The palm of a child's prosthetic hand is an open shell and needs a cover that looks like the back of a hand. Origin on the wrist's axis at the forearm's end; X to the fingers, Y to the little finger, Z to the back.

The palm's rim lies at Z 8, about 36 mm wide at the wrist and 63 at the knuckles. Finger roots of 6.5 mm radius turn 80° downward about X 69.2, Z 12.3 at Y −17.2, −2.8 and 12.2, and about X 63.2, Y 26.4, Z 8. Inside, a slider 11 mm wide runs along X between 10 and 43 with its top at Z 6.5; it mustn't lift out. Two M2 screws come from the palm's side at (12, −10) and (48.4, 5.7) and end at Z 11.5. Two wires with 3 mm heads at Y −24, Z 9.8, X 54 and 60, must not creep out.

It takes knocks and rain. 200 a year, to each child's size.

A sculpted shell that changes size with the child is a case for printing, in PA12 for its toughness. It is printed with the outer face down, which gives the smoothest skin for paint. The wall is 1.8 mm. Ridges like tendons fan out to the four knuckles.

Over each finger root the shell becomes a hood of 7 mm radius, 0.5 mm clear of the turning finger. It is open in front and below, where the finger swings.

A rib 1.6 mm wide hangs inside over X 17 to 38 and ends at Z 7, half a millimetre above the slider. A skewed pull can't lift the slider out. In a grasp the rib does rub: the cords of the index, middle and ring fingers rise from the slider at Z 1 to Z 5.2 at X 60. At half stroke that is 4.2 mm over 29, and lifts the slider against the rib with about a tenth of the pull. At a friction of 0.3 the rub costs some 3% of the pull, which is bearable. On the thumb side the shell's edge shuts in the wires' heads, so they need no fastening of their own.

The screws enter bosses of 6.6 mm with heat-set inserts, because the cover comes off whenever a cord is renewed.

The model, in build123d:

```python
"""Hand back."""

import math
from functools import cache
from build123d import *

WRIST_GAP = 1.2
HAND_WALL, SEAM = 1.8, 8  # the back comes off at this height
PALM = [(WRIST_GAP, -19.5, 19.5, -19.5, 19.5, 2, 0), (8, -19.8, 20.6, -19, 19, 2.1, 0.3), (16, -20.8, 22.8, -18, 18.6, 2.2, 1),
        (25, -22.6, 25.9, -16, 18.7, 2.3, 2.5), (35, -24.8, 29.3, -12, 19.3, 2.5, 5), (45, -27, 33.2, -7.5, 20.2, 2.7, 7),
        (54, -27.8, 36.4, -3.5, 20.9, 3, 9), (59.5, -27.2, 36, -1.5, 21, 3.2, 10), (63.5, -25.8, 34.4, 0.5, 20.4, 3.3, 10.7)]
PALM_NOSE = [(66.4, -24, 32.6, 3.6, 18.4, 3.3, 11.3), (67.6, -22.5, 31.5, 7.5, 15.2, 3.3, 11.6), (70, -21.5, 31, 9.3, 13.8, 3.3, 11.6),
             (76, -21, 30, 9.8, 13.4, 3.3, 11.6)]
TENDON, KNUCKLE_SWELL, SCALLOP, PALM_DROOP, SETBACK = 1, 1.4, 2.4, 3, 2
THENAR, THENAR_LEAN, THENAR_SIDE = 24, (0.2, -0.24, -0.95), 5.4  # how far the ball of the thumb stands out, and which way
WRIST_HUB = 10
DIMPLE, DIMPLE_R = (56.7, -30.2, 12.7), 3.5  # the hollow beside the first knuckle
BACK_SCREWS = [(12, -10), (48.4, 5.7)]
FINGERS = {"index": ((60, -17.2, 9.8), 32, 6.7, 3.4), "middle": ((60, -2.8, 9.8), 32, 6.7, 0),
           "ring": ((60, 12.2, 9.8), 31, 6.9, 0), "little": ((54, 26.4, 5.5), 28.5, 6.1, 0)}
RISE = 15  # of the open fingers
ROOT_R = 6.5
JOINT_GAP = 0.5
ANCHOR = 9.5
SLIDER_Z = 1
SLIDER_TRAVEL = 13.5
SLIDER_BACK = 14.5
SLIDER_TOP = 5.5
LEAD = 0.3  # chamfer at the mouth of a seat


def polar(radius, angle):
    return radius * math.cos(math.radians(angle)), radius * math.sin(math.radians(angle))


def facing(origin, z_dir, x_dir=None):
    return Plane(origin, x_dir=x_dir, z_dir=z_dir).location


def ramp(value, start, end):
    """Rises smoothly from 0 at start to 1 at end."""
    t = min(max((value - start) / (end - start), 0), 1)
    return t * t * (3 - 2 * t)


def even(rows, count):
    """Rows at even steps, on curves that pass through the given ones and never overshoot them."""
    steps = [math.hypot(b[0] - a[0], max(abs(v - u) for u, v in zip(a[1:5], b[1:5]))) for a, b in zip(rows, rows[1:])]
    rates = [[(v - u) / h for u, v in zip(a, b)] for a, b, h in zip(rows, rows[1:], steps)]
    slopes = [rates[0], *([2 * p * q / (p + q) if p * q > 0 else 0 for p, q in zip(a, b)] for a, b in zip(rates, rates[1:])), rates[-1]]
    out = []
    for i in range(count):
        s, k = i * sum(steps) / (count - 1), 0
        while k < len(steps) - 1 and s > steps[k]:
            s, k = s - steps[k], k + 1
        t, h = s / steps[k], steps[k]
        out.append([(1 + 2 * t) * (1 - t) ** 2 * a + t * (1 - t) ** 2 * h * p + t * t * (3 - 2 * t) * b + t * t * (t - 1) * h * q
                    for a, b, p, q in zip(rows[k], rows[k + 1], slopes[k], slopes[k + 1])])
    return out


def on_section(row, turn):
    """The point of a row's section at turn degrees from its bottom, toward +Y."""
    x, y0, y1, z0, z1, n = row[:6]
    mid = row[6] if len(row) > 6 else (z0 + z1) / 2
    up, side = polar(1, 180 - turn)
    r = (abs(side) ** n + abs(up) ** n) ** (-1 / n)
    return Vector(x, (y0 + y1) / 2 + (y1 - y0) / 2 * r * side, mid + (z1 - mid if up > 0 else mid - z0) * r * up)


def body(rows, sections=18, points=20, sculpt=lambda point, turn: point, seam=200):
    """A smooth solid along X through the rows; sculpt moves the points of its surface."""
    turns = [(seam + 360 * k / points) % 360 for k in range(points)]
    loops = [[sculpt(on_section(row, turn), turn) for turn in turns] for row in even(rows, sections)]
    return Solid.make_loft([Wire(Edge.make_spline(loop, periodic=True, parameters=list(range(points + 1)))) for loop in loops])


def inset(rows, wall):
    return [(r[0], r[1] + wall, r[2] - wall, r[3] + wall, r[4] - wall, *r[5:]) for r in rows]


def rod(start, end, d, mode=Mode.ADD):
    """A cylinder from one point to another, on the part being built."""
    start, end = Vector(start), Vector(end)
    add(Solid.make_cylinder(d / 2, (end - start).length, Plane(start, z_dir=end - start)), mode=mode)


def bore(start, end, d):
    rod(start, end, d, Mode.SUBTRACT)


def seat(mouth, end, d, stock=0):
    """A bore with a lead-in at its mouth; stock is left a side in the print, for the reamer."""
    r, along = d / 2, Vector(end) - Vector(mouth)
    profile = [(0, -LEAD), (r + 2 * LEAD, -LEAD), (r - stock, LEAD + stock), (r - stock, along.length), (0, along.length)]
    add(facing(mouth, along) * turned(profile), mode=Mode.SUBTRACT)


def block(low, high, mode=Mode.ADD, frame=Location()):
    """A box between two corners, on the part being built."""
    add(frame * Solid.make_box(*(Vector(high) - Vector(low)), Plane(low)), mode=mode)


def pocket(low, high, frame=Location()):
    block(low, high, Mode.SUBTRACT, frame)


def turned(profile):
    """A solid of revolution about Z, from (radius, z) corners."""
    with BuildPart() as part:
        with BuildSketch(Plane.XZ):
            Polygon(*profile, align=None)
        revolve(axis=Axis.Z)
    return part.part


def knuckle(name):
    """The knuckle pin of a finger, with X along the open finger."""
    return Pos(*FINGERS[name][0]) * Rot(0, -RISE, 0) * Pos(ANCHOR, 0, 0)


def arched(point, _turn=0):
    """The hand arches across, and the little finger's knuckle stands back."""
    x, y, z = point
    return Vector(x - SETBACK * ramp(y, 14, 26) * ramp(x, 42, 66) * ramp(x, 76, 68), y, z - PALM_DROOP * ramp(x, 15, 60) * ((y + 5) / 32) ** 2)


def thenar(x, turn):
    """How far the ball of the thumb moves a point of the palm."""
    out = ramp(abs((turn - 314 + 180) % 360 - 180), 56, 4) * (0.45 * ramp(x, 5, 22) + 0.55 * ramp(x, 12, 44)) * ramp(x, 55, 41)
    side = ramp(abs(turn - 294), 30, 0) * ramp(x, 8, 21) * ramp(x, 52, 26)
    return Vector(THENAR_LEAN) * (THENAR * out) - Vector(0, THENAR_SIDE * side, 0)


def sculpted(point, turn):
    """The hand's skin: four tendons fan out to four knuckles with scalloped edges."""
    x, y, z = point
    fan, width = 0.35 + 0.65 * min(x / 62, 1), 2 + 3 * min(x / 62, 1)
    ridge = sum(math.exp(-((y - finger[0][1] * fan) / width) ** 2) for finger in FINGERS.values())
    back = ramp(z, 11, 17)
    rise = back * ridge * (TENDON * ramp(x, 10, 40) + KNUCKLE_SWELL * ramp(x, 48, 61))
    return arched(point) + Vector(-SCALLOP * (1 - ridge) * ramp(x, 52, 66) * ramp(x, 76, 68), 0, rise) + thenar(x, turn)


@cache
def hand_skin():
    return body(PALM + PALM_NOSE, 32, 72, sculpted, seam=30)


ROOM = [(WRIST_GAP - 1, *PALM[0][1:]), *PALM[1:], (PALM_NOSE[-1][0], *PALM[-1][1:])]


@cache
def hand_room(wall):
    return body(inset(ROOM, wall), 16, 24, arched, seam=30)


def finger_sockets(hood):
    """Cuts the hollows in which the fingers' roots turn; a hood may stay over them."""
    names, r = list(FINGERS), ROOT_R + JOINT_GAP
    places = [FINGERS[name][0][1] for name in names]
    edges = [places[0] - 14, *((a + b) / 2 for a, b in zip(places, places[1:])), places[-1] + 14]
    edges[-2] += 0.6
    top = [(20, r + 3), polar(r, 96), (0, 0)] if hood else [(20, 20), (1 - r, 20), (1 - r, 1)]
    for name, place, left, right in zip(names, places, edges, edges[1:]):
        with BuildSketch(Plane(knuckle(name) * Pos(0, right - place + 0.1, 0) * Plane.XZ.location)) as hollow:
            Circle(r)
            Polygon(polar(r, 172), (-r - 3.5, -20), (20, -20), *top, align=None)
        extrude(hollow.sketch, amount=right - left + 0.2, dir=(0, -1, 0), mode=Mode.SUBTRACT)


SLIDER_OPEN = WRIST_HUB + SLIDER_BACK + SLIDER_TRAVEL
TRACK = Pos(0, 0, SLIDER_Z)


@cache
def make_hand_back():
    rib = (WRIST_HUB + 7, -0.8, SLIDER_TOP + 0.5), (SLIDER_OPEN, 0.8, 25)  # keeps the slider in its track
    with BuildPart() as room:
        add(hand_room(HAND_WALL))
        for x, y in BACK_SCREWS:  # bosses for M2 heat-set inserts
            bore((x, y, 0), (x, y, 30), 6.6)
        pocket(*rib, TRACK)
    with BuildPart() as back:
        add(hand_skin())
        split(bisect_by=Plane.XY.offset(SEAM), keep=Keep.TOP)
        block(rib[0], (*rib[1][:2], SEAM), frame=TRACK)
        add(room.part, mode=Mode.SUBTRACT)
        finger_sockets(hood=True)
        with Locations(DIMPLE):
            Sphere(DIMPLE_R, mode=Mode.SUBTRACT)
        for x, y in BACK_SCREWS:
            seat((x, y, SEAM), (x, y, SEAM + 4), 3)
            bore((x, y, SEAM), (x, y, SEAM + 5), 2.2)
    return back.part


result = make_hand_back()
```
